A circuit board has to be held in the closed wiring tunnel of a valve base, where no screwdriver reaches. Datum: the middle of the board's front edge, on its underside; y runs inward. The board is 50.2 mm wide and 1.6 mm thick, with 1.65 mm holes at x ±20, y 6.5 and 22.5. Two sockets on it, 8 mm long in x, centred at x -5.5, y 5.25 and 24.25, are pushed down by valve plugs, and their leads stand 1 mm out below. A connector 52.4 mm wide, on the board's front edge from y -10 to 0, reaches 2.1 mm below the board. The tunnel has a guide slot in its two side walls, open between them, 3 mm high and 59.2 mm wide from y 0.2 to 17.3. Its floor is 4.9 mm below the board at y 2.5 and falls 0.5° from there inward; before and behind, it widens to 61.9 mm. The board must float 0.2 mm each way to meet its neighbours' connectors, which push it along y with up to 30 N. It sits near 24 V parts; 30,000 are made yearly.

With no access for screws, the carrier slides in and snaps. It is injection moulded in flame-retardant PBT-GF30, which is springy enough for the catches.

The tray is 58.8 mm wide and 2.5 mm thick, growing to 2.7 mm at its nose so that it lies level on the sloping floor. Ears stop it at the front of the guide, and two arms catch behind it. Ears and catches are 17.5 mm apart over a 17.1 mm guide, which gives the 0.2 mm float each way. An arm 1.5 mm thick and 15 mm long bends 1.1 mm on the way in: 1.5 × 1.5 × 1.1 / 15² = 1.1% strain.

Four bosses hold the board 2.4 mm up, clear of the 1 mm leads and, by 0.3 mm, of the connector at the front. Their 1.5 mm pegs pass through the board and are heat-staked into 2.8 mm heads. A pair of ribs beside each socket's leads takes the push of the valve plug straight into the tray.

CAD program (build123d, mm):

```python
"""Board carrier. Slides in the guide slot until its ears stop and its two arms snap; z = 0 is the board's underside"""

from math import radians, tan
from build123d import *

VALVE_PITCH = 19
WIDTH = 2 * VALVE_PITCH
MID_Y = WIDTH / 2
VALVE_YS = [MID_Y - VALVE_PITCH / 2, MID_Y + VALVE_PITCH / 2]
DRAFT = 1
TUNNEL_PARTING = 10
VALVE_X = 50
PLUG_AT = (50, 3.25)
LINK_X = 105.5
LINK_FRONT = -2.5
LINK_DEPTH = 10
BOARD_Y = LINK_FRONT + LINK_DEPTH
BOARD_T = 1.6
SOCKETS = [(VALVE_X + PLUG_AT[0] - LINK_X, y + PLUG_AT[1] - BOARD_Y) for y in VALVE_YS]
PEGS = [(x, y) for x in (-20, 20) for y in (6.5, 22.5)]
PEG_D = 1.5
PEG_HEAD = (2.8, 0.8)
TRAY_W, TRAY_L, TRAY_T, TRAY_NOSE, STANDOFF, BOSS_D, RIB, RIB_PITCH = 58.8, 26.5, 2.5, 0.6, 2.4, 3, (3, 1.2), 10
EAR, CATCH, CATCH_Y, CATCH_RAMP, ARM_W, ARM_L, ARM_GAP = 2, 1.3, 17.5, 3, 1.5, 15, 1.8


def both_sides(half):
    """The right half of an outline, and its mirror image."""
    return half + [(-x, y) for x, y in half[::-1]]


staked = True

edge, low = TRAY_W / 2, (Align.CENTER, Align.CENTER, Align.MIN)
arm, root, tip = edge - ARM_W, CATCH_Y - ARM_L, CATCH_Y + CATCH_RAMP
half = [(edge + CATCH, -EAR), (edge + CATCH, 0), (edge, 0), (edge, CATCH_Y), (edge + CATCH, CATCH_Y), (edge + CATCH, CATCH_Y + 0.5),
        (edge - 0.3, tip), (arm, tip), (arm, root), (arm - ARM_GAP, root), (arm - ARM_GAP, tip + ARM_GAP), (edge, tip + ARM_GAP),
        (edge, TRAY_L - 1), (edge - 1, TRAY_L)]
waist, nose = TUNNEL_PARTING - BOARD_Y, TRAY_L - TRAY_NOSE
thick = TRAY_T + (nose - waist) * tan(radians(DRAFT / 2))
with BuildPart() as tray:
    with BuildSketch(Plane.XY.offset(-STANDOFF)) as shape:
        Polygon(*both_sides(half), align=None)
        fillet([v for v in shape.vertices() if abs(v.Y - root) < 0.1], 0.7)
    extrude(amount=-2 * TRAY_T)
    with BuildSketch(Plane.YZ), Locations((0, -STANDOFF)):  # it lies level on the guide's drafted floor; its nose is bevelled
        Polygon((-EAR, 0), (-EAR, -TRAY_T), (waist, -TRAY_T), (nose, -thick), (TRAY_L, TRAY_NOSE - thick), (TRAY_L, -TRAY_NOSE), (nose, 0), align=None)
    extrude(amount=TRAY_W, both=True, mode=Mode.INTERSECT)
    with BuildSketch():
        with Locations(PEGS):
            Circle(BOSS_D / 2)
        with Locations(SOCKETS), GridLocations(RIB_PITCH, 0, 2, 1):  # ribs take the push of the valve plugs
            SlotOverall(*RIB, rotation=90)
    extrude(amount=-STANDOFF)
    with Locations(PEGS):
        Cylinder(PEG_D / 2, BOARD_T, align=low)
    head_d = PEG_HEAD[0] if staked else PEG_D
    with Locations((0, 0, BOARD_T)), Locations(PEGS):
        Cylinder(head_d / 2, PEG_HEAD[1] * (PEG_HEAD[0] / head_d) ** 2, align=low)

result = tray.part
```
